- Clamps the inner rings of a pair of bearings on the end of a ball screw, and must not work loose at 3,750 rpm with frequent reversals.
- Datum: the outer face of the inner rings, counting toward the motor.
- Shaft: thread M12 x 1 from 1 to 17 mm, then a plain stub 10 mm across up to 31 mm. Inner rings 12 mm bore, 17.1 mm across.
- A fixed retainer surrounds the shaft up to 6.5 mm, with a 17 mm bore. Its screw heads stand on it, 4 mm high, no nearer the axis than 14.2 mm.
- Access for tightening is only along the axis, through a 50 mm and then a 44 mm bore. From the side, a small key can reach in.
- Thrust of 900 N at work and about 3 kN in a run into an end stop, plus the clamping force.
- The fine thread must survive locking and unlocking.
- 12,000 a year for two kinds of axis.

A socket has to come down the bore, so the nut is a hexagon, 22 across flats and 9 long. A round nose, 16 across and 7 long, goes through the retainer with 0.5 mm all round and presses on the inner rings. The hexagon then clears the retainer by 0.5 mm, and its corners, turned to 25 mm, clear the screw heads.

Locking comes from M4 holes in two opposite corners of the hexagon. Each takes a set screw 3 long on a brass pad 2 long, which spares the thread. Together they are 5 mm, and the corners stand 6.5 mm off the shaft, so even slack they stay inside and a socket slips over.

It is turned from C45, with thread and clamping face in one chucking; a face out of square would bend the shaft. The radial holes are drilled before the hexagon is milled, while the blank is still round.

CAD program (build123d, mm):

```python
"""Locknut. Its nose bears on the inner rings through the retainer; a deep socket reaches it through the motor's pilot bore.

z runs from the hexagon's motor side toward the bearings; the brief's datum, the inner rings' outer face, is at z = 16.
"""

from math import radians, tan
from typing import NamedTuple
from build123d import *

BACK = (0, 1, 0)
FRONT = (0, -1, 0)
PITCH = {2: 0.4, 2.5: 0.45, 3: 0.5, 4: 0.7, 5: 0.8, 6: 1}
DRILL_POINT = 140
EDGE = 0.5  # lead-ins and broken edges
MOUTH = 0.3
FIXED_BEARING = (12, 28, 8)  # 7001: bore, outside, width; a matched pair, face to face, preloaded when clamped
JOURNAL_D, SEAT_D, BEARING_W = FIXED_BEARING
COLLAR_D = 16
LOCKNUT_D = 25
LOCKNUT_FLATS = 22
LOCKNUT_HEAD = 9
LOCKNUT_L = 16
SET_SCREW_D = 4


class Holes(NamedTuple):
    """Like holes in one face."""

    kind: str  # drill, ream or tap
    d: float
    depth: float  # from the face
    way: tuple  # out of the face
    at: list
    through: bool = False
    head: tuple = ()  # counterbore: diameter, depth
    mouth: float = MOUTH  # chamfer or countersink, a side

    @property
    def drill_d(self):
        return round(self.d, 1) - {"drill": 0, "ream": 0.2, "tap": PITCH.get(self.d)}[self.kind]

    @property
    def drill_depth(self):
        return self.depth + {"drill": 0, "ream": 1, "tap": 3 * PITCH.get(self.d, 0)}[self.kind]


LOCKNUT_HOLES = [Holes("tap", SET_SCREW_D, (LOCKNUT_D - JOURNAL_D) / 2 + 1, way, [(0, way[1] * LOCKNUT_D / 2, LOCKNUT_HEAD / 2)], True, mouth=0)
                 for way in (BACK, FRONT)]


def turned(profile):
    """A solid of revolution about z from (radius, z) corners."""
    with BuildPart() as part:
        with BuildSketch(Plane.XZ):
            Polygon(*profile, align=None)
        revolve(axis=Axis.Z)
    return part.part


def drill(*patterns):
    """Cuts hole patterns into the part that is being built."""
    for holes in patterns:
        r, core = holes.d / 2, holes.drill_d / 2
        top = holes.head[0] / 2 if holes.head else r
        profile = [(0, 0), (top + holes.mouth, 0), (top, -holes.mouth)]
        if holes.head:
            profile += [(top, -holes.head[1]), (r, -holes.head[1])]
        profile.append((r, -holes.depth))
        if holes.through:
            profile.append((0, -holes.depth))
        else:
            profile += [(core, -holes.depth), (core, -holes.drill_depth), (0, -holes.drill_depth - core / tan(radians(DRILL_POINT / 2)))]
        cutter = turned(list(dict.fromkeys(profile)))
        with Locations(*[Plane(at, z_dir=holes.way) for at in holes.at]):
            add(cutter, mode=Mode.SUBTRACT)


with BuildPart() as part:
    Cylinder(LOCKNUT_D / 2, LOCKNUT_HEAD, align=(Align.CENTER, Align.CENTER, Align.MIN))
    chamfer(part.edges().filter_by(GeomType.CIRCLE), EDGE)
    with BuildSketch():
        RegularPolygon(LOCKNUT_FLATS / 2, 6, major_radius=False, rotation=30)
    extrude(amount=LOCKNUT_HEAD, mode=Mode.INTERSECT)
    Cylinder(COLLAR_D / 2, LOCKNUT_L, align=(Align.CENTER, Align.CENTER, Align.MIN))
    Hole(JOURNAL_D / 2)  # M12 x 1
    drill(*LOCKNUT_HOLES)

result = part.part
```
